Spray must not reach the encoder on a servo motor's rear end, and this cover closes over it and lets out its 7 mm cable, 40,000 a year. From the cover's mouth, a 50 mm round board and its loop of wires reach 27.3 in; the motor's end is a round of 29.2 radius with ridges to 29.3 at four M3 tapped holes on a 27 × 53 rectangle, has a rim of 52.6 that centres the cover, and carries a 1 mm gasket to be squeezed to 0.8. On the rectangle's short sides the end's edge dips beside the ridges, to 27.9 measured as they are; on the cable's side a flat 25 wide, at 29.8, fills the dips. The cable leaves on one short side of that rectangle through a rubber grommet, 9.2 × 3 with a 6.8 bore, held by a clamp with two M2.5 screws 13.8 apart, and the cover may be 40 long and its outlet 50 from the axis.

A closed, knock-proof shell with a slanted outlet suits a painted A380 die casting. It is 30.2 long with 2.2 mm walls and 1 degree of draft, which leaves 28 inside for the wires. The outline stands 0.7 outside the motor's round end, so a small mismatch doesn't show.

Round each screw a collar 0.8 high passes through the gasket and stops on metal, so the squeeze is 20% whatever the torque. The wall opposite the outlet is thickened inward, to give the gasket a wider land. The screw heads lie in corner pockets 4 deep.

The cable leaves through a wedge whose face slopes 27 degrees to the axis. Such a face comes free of the die without a slide, and it points the cable forward. The grommet's seat is bored 8.9, which squeezes its wall from 1.2 to 0.95 on the cable. The clamp's holes are blind.

CAD program (CadQuery, mm):

```python
"""Encoder cover."""

import math
import cadquery as cq


def sin(degrees):
    return math.sin(math.radians(degrees))


def cos(degrees):
    return math.cos(math.radians(degrees))


def tan(degrees):
    return math.tan(math.radians(degrees))


FLANGE = 60
FRAME_Z = 20
REAR_FACE_Z = 63
LENGTH = 94
BODY_R = 29.5
TIE_X, TIE_Y = 13.5, 26.5
TIE_AT = [(sx * TIE_X, sy * TIE_Y) for sy in (1, -1) for sx in (1, -1)]
DRAFT = 1
SMALL_R = 0.5
RIDGE_Y = FLANGE / 2 - FRAME_Z * tan(DRAFT)
RIDGE_R, FLANK_ANGLE = RIDGE_Y - TIE_Y, 30
CREASE_R = 5
VALLEY_R = 1
LEAD_IN = 0.3
M3_CLEAR = 3.4
RIM_ID = 50
GASKET_FITTED = 0.8
COVER_Z = REAR_FACE_Z + GASKET_FITTED
COVER_L, COVER_GROW, COVER_CHAMFER, COVER_BLEND = LENGTH - COVER_Z, 0.4, 4, 1.5
COVER_WALL, COVER_BOSS_R = 2.2, 3.25
COVER_LAND_Y = 26.6  # the wall opposite the outlet is thicker, to press the gasket inside the dips in the motor's edge
COVER_STOP_D = 4.6  # collars that pass the gasket and set its squeeze
COVER_SEAT_Z = COVER_L - COVER_CHAMFER
POCKET_X, POCKET_Y, POCKET_R = 14.7, 27.2, 4.7
WEDGE_W, WEDGE_LEAN, WEDGE_EDGE = 22.5, 12, 0.6
WEDGE_ANGLE, WEDGE_L, ROOF_ANGLE = 27, 16.6, 35
OUTLET_ALONG, OUTLET_DEPTH = 9.3, 10
WEDGE_FOOT = cq.Vector(0, RIDGE_Y + COVER_GROW, 0)
WEDGE_SLOPE = cq.Vector(0, sin(WEDGE_ANGLE), cos(WEDGE_ANGLE))
OUTLET = cq.Plane(WEDGE_FOOT + WEDGE_SLOPE * OUTLET_ALONG, (1, 0, 0), (0, cos(WEDGE_ANGLE), -sin(WEDGE_ANGLE)))
CLAMP_SCREW_X = 6.9
CLAMP_TAP_DEPTH, CLAMP_DRILL_DEPTH = 5, 6.1
CABLE_HOLE = 7.4
GROMMET_L = 3
GROMMET_SEAT_D = 8.9


def body_outline(grow=0.0, z=0.0):
    """The body's section, larger by grow all round and bridged flat from ridge to ridge."""
    top, body_r = RIDGE_Y + grow, BODY_R + grow
    flank = TIE_X * cos(FLANK_ANGLE) + TIE_Y * sin(FLANK_ANGLE) + RIDGE_R + grow

    # crease between the round body and the flank
    crease_r = CREASE_R - grow
    reach = body_r + crease_r
    turn = FLANK_ANGLE + math.degrees(math.acos((flank + crease_r) / reach))
    crease = [
        (reach * cos(turn) - crease_r * cos(a), reach * sin(turn) - crease_r * sin(a))
        for a in (turn, (turn + FLANK_ANGLE) / 2, FLANK_ANGLE)
    ]

    # ridge between the flank and the flat top
    ridge_r = max(RIDGE_R + grow, VALLEY_R)
    ridge_y = top - ridge_r
    ridge_x = (flank - ridge_r - ridge_y * sin(FLANK_ANGLE)) / cos(FLANK_ANGLE)
    ridge = [
        (ridge_x + ridge_r * cos(a), ridge_y + ridge_r * sin(a))
        for a in (FLANK_ANGLE, (FLANK_ANGLE + 90) / 2, 90)
    ]

    corner = crease + ridge
    half = corner + [(-x, y) for x, y in reversed(corner)]
    outline = cq.Workplane("XY", origin=(0, 0, z)).moveTo(*half[0])
    for side in (1, -1):
        p = [(side * x, side * y) for x, y in half]
        outline = (
            outline.threePointArc(p[1], p[2])
            .lineTo(*p[3])
            .threePointArc(p[4], p[5])
            .lineTo(*p[6])
            .threePointArc(p[7], p[8])
            .lineTo(*p[9])
            .threePointArc(p[10], p[11])
            .threePointArc((-side * body_r, 0), (-p[0][0], -p[0][1]))
        )
    return outline.close().val()


POCKET_AT = [(math.copysign(POCKET_X, x), math.copysign(POCKET_Y, y)) for x, y in TIE_AT]


def placed(shape, points, z=0.0):
    """Copies of a shape at the points, at height z."""
    return (
        cq.Workplane("XY", origin=(0, 0, z))
        .pushPoints(points)
        .eachpoint(lambda loc: shape.moved(loc), True)
    )


def wedge_flanks():
    """The wedge and its clamp lie between two flanks, which lean inward and close up toward the rear."""
    narrow = WEDGE_W / 2 - COVER_L * tan(DRAFT)
    sections = []
    for y in (BODY_R - 2, FLANGE):
        lean = (y - WEDGE_FOOT.y) * tan(WEDGE_LEAN)
        sections.append(
            cq.Workplane("XZ", origin=(0, y, 0))
            .polyline([(lean - WEDGE_W / 2, 0), (WEDGE_W / 2 - lean, 0), (narrow - lean, COVER_L), (lean - narrow, COVER_L)])
            .close()
            .val()
        )
    return cq.Workplane(obj=cq.Solid.makeLoft(sections, True))


def cover_shell(inset):
    """The cover's outer form, or with inset the room inside it."""
    bend = COVER_SEAT_Z - inset * tan(22.5)
    grow = COVER_GROW - inset - bend * tan(DRAFT)
    end = COVER_L - inset
    sections = [
        body_outline(COVER_GROW - inset, 0),
        body_outline(grow, bend),
        body_outline(grow - (end - bend), end),
    ]
    shell = cq.Workplane(obj=cq.Solid.makeLoft(sections, True))
    if not inset:
        shell = (
            shell.edges()
            .filter(lambda e: min(abs(e.Center().z - bend), abs(e.Center().z - end)) < 0.01)
            .fillet(COVER_BLEND)
        )
    return shell


def cover_form():
    crest = WEDGE_FOOT + WEDGE_SLOPE * WEDGE_L
    low = RIDGE_Y - 1
    collar = cq.Solid.makeCone(COVER_STOP_D / 2 - 0.05, COVER_STOP_D / 2, GASKET_FITTED)

    # wedge of the encoder outlet
    wedge_top = COVER_SEAT_Z - 0.2
    wedge = (
        cq.Workplane("YZ")
        .polyline([
            (low, 0),
            (WEDGE_FOOT.y, 0),
            (crest.y, crest.z),
            (crest.y - (wedge_top - crest.z) * tan(ROOF_ANGLE), wedge_top),
            (low, wedge_top),
        ])
        .close()
        .extrude(WEDGE_W, both=True)
        .intersect(wedge_flanks())
        .edges()
        .filter(lambda e: e.Center().z > crest.z + 1 and e.Center().y > RIDGE_Y + 2)
        .fillet(WEDGE_EDGE)
    )

    pocket = (
        cq.Workplane(obj=cq.Solid.makeCone(POCKET_R, POCKET_R + LEAD_IN, COVER_CHAMFER + 1))
        .faces("<Z")
        .edges()
        .fillet(SMALL_R)
        .val()
    )
    return (
        cover_shell(0)
        .union(placed(collar, TIE_AT, -GASKET_FITTED))
        .union(wedge)
        .cut(placed(pocket, POCKET_AT, COVER_SEAT_Z))
    )


def cover_room():
    """The room inside the cover, round its screw bosses and pockets."""
    land = (
        cq.Workplane("XY")
        .center(0, FLANGE - COVER_LAND_Y)
        .rect(2 * FLANGE, 2 * FLANGE)
        .extrude(COVER_L, taper=DRAFT)
    )
    boss = cq.Solid.makeCone(COVER_BOSS_R, COVER_BOSS_R + COVER_L * tan(DRAFT), COVER_L)
    pocket = cq.Solid.makeCone(POCKET_R + COVER_WALL, POCKET_R + COVER_WALL + 0.5, 2 * COVER_CHAMFER)
    under_z = COVER_SEAT_Z - COVER_WALL

    def under(edge):
        middle = edge.positionAt(0.5)
        return abs(middle.z - under_z) < 0.01 and math.hypot(middle.x, middle.y) > RIM_ID / 2

    return (
        cover_shell(COVER_WALL)
        .intersect(land)
        .cut(placed(boss, TIE_AT))
        .cut(placed(pocket, POCKET_AT, under_z))
        .edges()
        .filter(under)
        .fillet(SMALL_R)
    )


# the grommet's seat and the cable's way under the clamp
outlet_seat = (
    cq.Workplane(OUTLET)
    .circle(GROMMET_SEAT_D / 2)
    .extrude(-GROMMET_L)
    .union(cq.Workplane(OUTLET).circle(CABLE_HOLE / 2).extrude(-OUTLET_DEPTH))
)

clamp_screws = [(CLAMP_SCREW_X, 0), (-CLAMP_SCREW_X, 0)]

cover = (
    cover_form()
    .cut(cover_room())
    .cut(outlet_seat)
    .copyWorkplane(cq.Workplane("XY", origin=(0, 0, COVER_L)))
    .pushPoints(TIE_AT)
    .hole(M3_CLEAR)
    .copyWorkplane(cq.Workplane(OUTLET))
    .pushPoints(clamp_screws)
    .hole(2.5, CLAMP_TAP_DEPTH)  # M2.5
    .copyWorkplane(cq.Workplane(OUTLET))
    .pushPoints(clamp_screws)
    .hole(2.05, CLAMP_DRILL_DEPTH - 0.5)
)

result = cover
```
